We need the long side members of a lifting carrier's frame, 400 a year. Heights are from the floor, lengths from the carrier's middle.

Each stands upright on an 8 mm floor plate whose top is at 48, and fits between end plates with inner faces at ±850. Two cross plates, 10 thick and centred at ±295, reach from 48 to 265. They are slotted from below up to 156.5, for a 12 mm member, and drop over yours.

Lift feet beside the member press down at ±420 with up to 7.4 kN each; castors push up as far out as ±740. Sheet covers with their underside at 310 need support at 0, ±380 and ±720. Leads and oil tubes cross above 268 between 60 and 270 on each side of the middle. Indoors, dry. Keep it light.

The worst bending is 7.4 kN × 320 mm = 2.37 kNm between castor and lift foot. A 12 mm plate of S355, 1700 long and 217 high, carries it. The smallest section in bending is at the slot for each cross plate, 10.2 wide and open at the top, where 108.5 mm of height is left: W = 12 × 108.5²/6 = 23.5 cm³, so 101 MPa.

Laser cutting makes the whole outline at once, so the beam brings its own fixtures. Four tabs, 40 wide and 6 deep, drop into the floor plate and place it for welding. Five tapered fingers rise from 265 to 310 under the covers, and leave the edge between them low for leads and tubes.

Four windows of 200 × 130, with 25 mm corners, take out about 9.6 kg. They stay clear of the slots.

The part in build123d (millimetres):

```python
"""Main beam, drawn lying flat: x is the length from the carrier's middle, y the height from the floor and z the thickness."""

from functools import cache
from build123d import *

def grid(xs, ys):
    return [(x, y) for x in xs for y in ys]


def pm(*values):
    """Each value on both sides of zero."""
    return [side * v for v in values for side in (-1, 1)]


CLEARANCE = 40
LIP_Z = 310
COVER_SEAM_Y = 380
FLOOR_T = 8
BEAM_T = 12
MEMBER_T = 10
FLOOR_Z = CLEARANCE + FLOOR_T
CROSS_Y = 295
END_Y = 855
FRAME_TOP = 265
HALVING_Z = (FLOOR_Z + FRAME_TOP) / 2
TAB = 40
TAB_H = 6
TAB_PLAY = 0.2
BEAM_TABS = pm(150, 800)
WINDOW_Z, WINDOW_H, WINDOW_R = 160, 130, 25
BEAM_WINDOWS = pm(140, 440)
FINGERS = (0, *pm(COVER_SEAM_Y, 720))
CUT = Mode.SUBTRACT


def opening(w, h, r, *at):
    with Locations(*at):
        RectangleRounded(w, h, r, mode=CUT)


def tabs(at):
    with Locations(*grid(at, [FLOOR_Z])):
        Rectangle(TAB, TAB_H, align=(Align.CENTER, Align.MAX))


@cache
def make_main_beam():
    with BuildPart() as p:
        with BuildSketch():
            with Locations((0, HALVING_Z)):
                Rectangle(2 * END_Y - MEMBER_T, FRAME_TOP - FLOOR_Z)
            with Locations(*grid(FINGERS, [FRAME_TOP])):  # these carry the top covers
                Trapezoid(70, LIP_Z - FRAME_TOP, 70, align=(Align.CENTER, Align.MIN))
            tabs(BEAM_TABS)
            opening(200, WINDOW_H, WINDOW_R, *grid(BEAM_WINDOWS, [WINDOW_Z]))
            with Locations(*grid(pm(CROSS_Y), [HALVING_Z])):
                Rectangle(MEMBER_T + TAB_PLAY, FRAME_TOP, align=(Align.CENTER, Align.MIN), mode=CUT)
        extrude(amount=BEAM_T)
    return p.part


result = make_main_beam()
```
